This is the face of a 400 V charging connector, Type 2 female to IEC 62196-2: a well 51.8 mm across and 35.5 deep, its flat 18.9 above centre, with 13.8 and 9.3 tubes ending 8 under the rim. From the rim's centre, y toward the flat, five sockets for 6 mm pins sit at (0,0), (±16,0) and (±8,-13.9), 8.5 across, starting 12 deep (the middle one, earth, 10), and two for 3 mm pins at (±8,11.2), 5.5 across, starting 18 deep; their collars lie 32 to 36 deep, 9.5 and 6.5 across with O-rings of 10.1 and 7.1, and need 0.2 end play. A retainer with 2.9 mm screws at (±18,±10.5), an O-ring round each, closes the back at 40, and its sleeves, 9.6 and 6.6 across, reach into the bores to 36 to stop the collars; a hood grips the outside from 33.5, 60.4 across, and the car's lock pin enters 10 deep from either side or the flat against a 200 N tug; we need 4,000 a year.

Seven contacts have to be insulated, sealed and left free to follow their pins, and the rim has to hold the car's lock. Injection moulding suits so many tubes and bores at 4,000 a year. Glass-filled PA6 is stiff, and the V0 grade resists flame around live metal.

- **Bores:** each tapers with its tube by 0.6 degrees, so the wall stays 2.2 round the large sockets and 1.4 round the small ones. At the O-ring the large bore is 9.7, which squeezes the 1 mm cord by 0.2. A flared mouth lets the ring in uncut.
- **Front lip:** a 6.7 hole passes the 6 mm pin but stops the 8.5 socket. It also keeps fingers off live metal, which starts 4 behind the tube's end.
- **Lock windows:** 6 x 6, with 7 of rim left in front. A tug shears two strips: 200 / (2 x 7 x 3.7) = 3.9 MPa.
- **Screws:** their heads sink into recesses 2.5 deep, below the well's floor.

The part in build123d (millimetres):

```python
"""Contact carrier."""

from math import radians, tan
from build123d import *

PIN_DRAFT = 0.6
SCREW_HOLE = 3.2
HEAD_HOLE = 6
WELL_D, WELL_FLAT, WELL_DEPTH, TUBE_SETBACK = 51.8, 18.9, 35.5, 8
POWER_AT = [(16, 0), (8, -13.9), (-8, -13.9), (-16, 0), (0, 0)]  # L1, L2, L3, N, PE
SIGNAL_AT = [(8, 11.2), (-8, 11.2)]  # CP, PP
POWER = dict(at=POWER_AT[:4], tube=13.8, pin=6, start=12, body=8.5, collar=9.5, ring=8, barrel=6, bore=3.5, band=12, strip=0.15, louvres=12, pinch=0.2)
EARTH = dict(POWER, at=POWER_AT[4:], start=10, bore=3.8)  # it makes first and parts last
SIGNAL = dict(at=SIGNAL_AT, tube=9.3, pin=3, start=18, body=5.5, collar=6.5, ring=5, barrel=3, bore=1.2, band=9, strip=0.1, louvres=6, pinch=0.15)
FLOAT = 0.2
NOSE_WALL = 4.3
CARRIER_L = 40
WINDOW_W, WINDOW_L, WINDOW_X = 6, 6, 10  # for the car's locking pin
CARRIER_SCREW, CARRIER_SEAT = (18, 10.5), WELL_DEPTH + 2.5
DOWN = (Align.CENTER, Align.CENTER, Align.MAX)


def four(x, y):
    return [(x, y), (-x, y), (-x, -y), (x, -y)]


def facing_back(z):
    return Plane((0, 0, z), (1, 0, 0), (0, 0, -1))


def posts(places, d, z, h):
    """Drafted bosses or cored holes: d across at level z, narrowing over the signed height h."""
    return [Solid.make_cone(d / 2, d / 2 - abs(h) * tan(radians(PIN_DRAFT)), abs(h), Plane((x, y, z), z_dir=(0, 0, h))) for x, y in places]


def type_2(grow):
    """The Type 2 outline, a circle with a flat, so much outside the well."""
    with BuildSketch() as outline:
        Circle(WELL_D / 2 + grow)
        with Locations((0, WELL_FLAT + grow)):
            Rectangle(2 * WELL_D, WELL_D, align=(Align.CENTER, Align.MIN), mode=Mode.SUBTRACT)
        fillet(outline.vertices().group_by(Axis.Y)[-1], 2 + grow)
    return outline.sketch


def lock_windows():
    with BuildPart() as windows:
        for x, y in ((WELL_D / 2 + 5, 0), (-WELL_D / 2 - 5, 0), (0, WELL_FLAT + 5)):
            with BuildSketch(Plane((x, y, WINDOW_X), (0, 0, 1), (-x, -y, 0))):
                RectangleRounded(WINDOW_L, WINDOW_W, 1.5)
            extrude(amount=5.5, taper=1)
    return windows.part


slope = tan(radians(PIN_DRAFT))
with BuildPart() as carrier:
    with BuildSketch():
        add(type_2(NOSE_WALL - slope * CARRIER_L))
    extrude(amount=CARRIER_L, taper=-PIN_DRAFT)
    chamfer(carrier.edges().group_by(Axis.Z)[0], 0.8)
    with BuildSketch():
        add(type_2(slope * WELL_DEPTH / 2))
    extrude(amount=WELL_DEPTH, taper=PIN_DRAFT, mode=Mode.SUBTRACT)
    for c in (POWER, EARTH, SIGNAL):
        tall = WELL_DEPTH - TUBE_SETBACK
        add(posts(c["at"], c["tube"] + slope * tall, WELL_DEPTH, -tall))
        add(posts(c["at"], c["collar"] + 0.35, CARRIER_L, c["start"] - FLOAT - CARRIER_L), mode=Mode.SUBTRACT)
        with Locations(Plane.XY.offset(CARRIER_L)), Locations(c["at"]):  # lead-in for the O-ring
            Cone(c["collar"] / 2, c["collar"] / 2 + 0.5, 1.5, align=DOWN, mode=Mode.SUBTRACT)
        add(posts(c["at"], c["pin"] + 0.7, TUBE_SETBACK, c["start"] - TUBE_SETBACK), mode=Mode.SUBTRACT)
    with Locations(facing_back(WELL_DEPTH)), Locations(four(*CARRIER_SCREW)):
        add(posts([(0, 0)], HEAD_HOLE, 0, WELL_DEPTH - CARRIER_SEAT), mode=Mode.SUBTRACT)
        Hole(SCREW_HOLE / 2)
    add(lock_windows(), mode=Mode.SUBTRACT)

result = carrier.part
```
